- Upright wall between two columns of drawers in a wardrobe; it carries one runner of each of the four drawers.
- Datum: its front edge, at the floor panel's upper face; y back, z up, mm.
- Floor panel at z 0, deck at z 324, both 15 thick. Each has one 8 mm dowel standing out 19: y 211 below, y 179 above. 4 × 45 screws come through both panels at y 115 and 291.
- Runner channels lie on both faces, their backs 15 apart, at two heights. Screws at z 26.5 and 186: left face y 67 and 355, right face y 35 and 387. They are 3.5 × 14, through 2 mm steel.
- A back panel stands at y 474.
- With a drawer at its stop, the channel takes 110 N down at y 10 and 70 N up at y 96.
- Customers must not be able to fit it upside down. 15,000 a year.

The channels sit 15 mm apart, so the board is 15 mm MDF, 474 by 324 mm. Each runner screw goes 12 mm into it. Two screws facing each other would need 24 mm and collide, but the given pairs are at different depths from the front, so they miss.

This also simplifies boring. The eight 2.5 mm pilots go right through, and the panel need not be turned over to drill the second face.

The runner rows are not symmetrical: the upper one is 138 mm below the deck, while the lower is 26.5 mm above the floor. An inverted panel would put the drawers at the wrong height. The dowel holes are 32 mm apart in depth, so an inverted panel will not go on.

The long screws get 2.8 mm pilots, 30.5 mm deep in the edges. Only the front edge is banded.

The model, in CadQuery:

```python
"""Drawer divider."""

import cadquery as cq

DEPTH = 498
T = 15
BAND_T = 0.5  # thickness of the band on the sawn edges that are seen or handled
THIN = 3  # backs and drawer bottoms
GLIDE_H = 4
PLINTH_H = 92
REAR_Y = DEPTH - THIN
BOTTOM_Z = GLIDE_H + PLINTH_H
GAP = 2.5
FACE_Y = 4
INSIDE_Y = FACE_Y + T
FRONT_H = 157
FRONT_Z = [BOTTOM_Z + T + GAP + row * (FRONT_H + GAP) for row in range(2)]
BUFFER_H = 2
INNER_Y = INSIDE_Y + BUFFER_H
DECK_Z = 435
DRAWER_BAY_H = DECK_Z - BOTTOM_Z - T
PITCH, ROW_INSET = 32, 37  # System 32 drilling
BOX_RISE = 7  # the runners of an open, drooping drawer clear the front below
CHANNEL_HOLE_Z = 17
RUNNER_HOLES = {1: (ROW_INSET, ROW_INSET + 11 * PITCH), -1: (ROW_INSET + PITCH, ROW_INSET + 10 * PITCH)}  # each hand uses its own pair
DOWEL_D, DOWEL_IN = 8, 11
DOWEL_L = 30
SCREW_Y = (136, 312)
PILOT_D = 2.5
TIP_ROOM = 0.5
LONG_PILOT_D = 2.8
LONG_SCREW_L = 45
KEY_Y = (232, 200)  # the drawer divider's lower and upper dowel: it goes in one way up only

DOWEL_DEPTH = DOWEL_L - DOWEL_IN
SCREW_DEPTH = LONG_SCREW_L + TIP_ROOM - T  # the screws first pass through the bottom or the deck

lower_end = cq.Workplane("XY")
upper_end = cq.Workplane("XY", origin=(0, 0, DRAWER_BAY_H))
side = cq.Workplane("YZ", origin=(-T / 2, 0, 0))

screw_points = [(0, y - INNER_Y) for y in SCREW_Y]
runner_points = [
    (INSIDE_Y + y - INNER_Y, z + BOX_RISE + CHANNEL_HOLE_Z - BOTTOM_Z - T)
    for pair in RUNNER_HOLES.values()
    for y in pair
    for z in FRONT_Z
]

# A board, cut short of its finished size by its band.
divider = cq.Workplane("XY", origin=(0, BAND_T, 0)).box(
    T, REAR_Y - INNER_Y - BAND_T, DRAWER_BAY_H, centered=(True, False, False)
)

divider = (
    divider
    .copyWorkplane(lower_end)
    .pushPoints([(0, KEY_Y[0] - INNER_Y)])
    .circle(DOWEL_D / 2)
    .cutBlind(DOWEL_DEPTH)
    .copyWorkplane(upper_end)
    .pushPoints([(0, KEY_Y[1] - INNER_Y)])
    .circle(DOWEL_D / 2)
    .cutBlind(-DOWEL_DEPTH)
    .copyWorkplane(side)
    .pushPoints(runner_points)
    .circle(PILOT_D / 2)
    .cutBlind(T)
    .copyWorkplane(lower_end)
    .pushPoints(screw_points)
    .circle(LONG_PILOT_D / 2)
    .cutBlind(SCREW_DEPTH)
    .copyWorkplane(upper_end)
    .pushPoints(screw_points)
    .circle(LONG_PILOT_D / 2)
    .cutBlind(-SCREW_DEPTH)
)

result = divider
```
